Where two curved ABS skins of a robot's door meet, something must keep their edges level and close the gap from behind. That is this part; 100 a year.

Datum: the door's centre of curvature and the floor. Both skins have an inside radius of 210 mm and span ±74.4°. The lower one ends at 592 mm, the upper one starts at 593 mm. A door rib lies below, its top at 576 mm, and only the lower skin is fixed to it. The upper skin has no other support near this edge.

Inside, the door's pillars and hinge rod reach out to radius 206 mm. Someone may lean on the seam with 160 N. It shouldn't show when the door is shut.

The upper skin's edge hangs free, so the part has to carry it from the lower skin all along the seam. A curved strip bonded behind both does this without screws. In ABS it bonds as readily as the skins do and expands with them.

I cut it flat and drape-form it to the skins' 210 mm inside radius. Only 4 mm is free in front of the pillars, so the strip is 3 mm thick and keeps 1 mm clear.

It stands on the rib, which sets its height during bonding, and is 34 mm high: 16 mm behind the lower skin and 17 mm behind the upper. The lower bond alone is about 16 × 535 = 8,500 mm², but a hand leans on only some 80 mm of its length. If it pushes on the upper skin halfway up the upper bond, 17.5 mm above the middle of the lower bond, it also peels the lower one: 160 / (80 × 16) + 6 × 160 × 17.5 / (80 × 16²) = 0.95 MPa at the worst edge. A methacrylate adhesive holds ABS at 5 MPa or more, so that is enough. The ends stop at ±73°, about 5 mm short of the skins' edges, so they stay hidden.

The part in CadQuery (millimetres):

```python
"""Door splice. Stands on the middle rib and backs the seam between the door's two skins."""

import cadquery as cq

DRUM_R = 214
SKIN_T = 4
SKIN_IN = DRUM_R - SKIN_T
FLOOR_Z = 355
FLOOR_T = 6
RING_Z = 559
FLOOR_TOP = FLOOR_Z + FLOOR_T
DOOR_RIB_T = 6
DOOR_LIFT = 5
SPLICE_T = 3
SPLICE_H = 34
SPLICE_HALF = 73
DOOR_RIB_Z = [FLOOR_TOP + DOOR_LIFT + k * (RING_Z - FLOOR_TOP + DOOR_RIB_T) for k in range(3)]
SPLICE_Z = DOOR_RIB_Z[1] + DOOR_RIB_T

result = (
    cq.Workplane("XZ")
    .moveTo(SKIN_IN - SPLICE_T, SPLICE_Z)
    .rect(SPLICE_T, SPLICE_H, centered=False)
    .revolve(2 * SPLICE_HALF, (0, 0, 0), (0, 1, 0))
    .rotate((0, 0, 0), (0, 0, 1), -SPLICE_HALF)
)
```
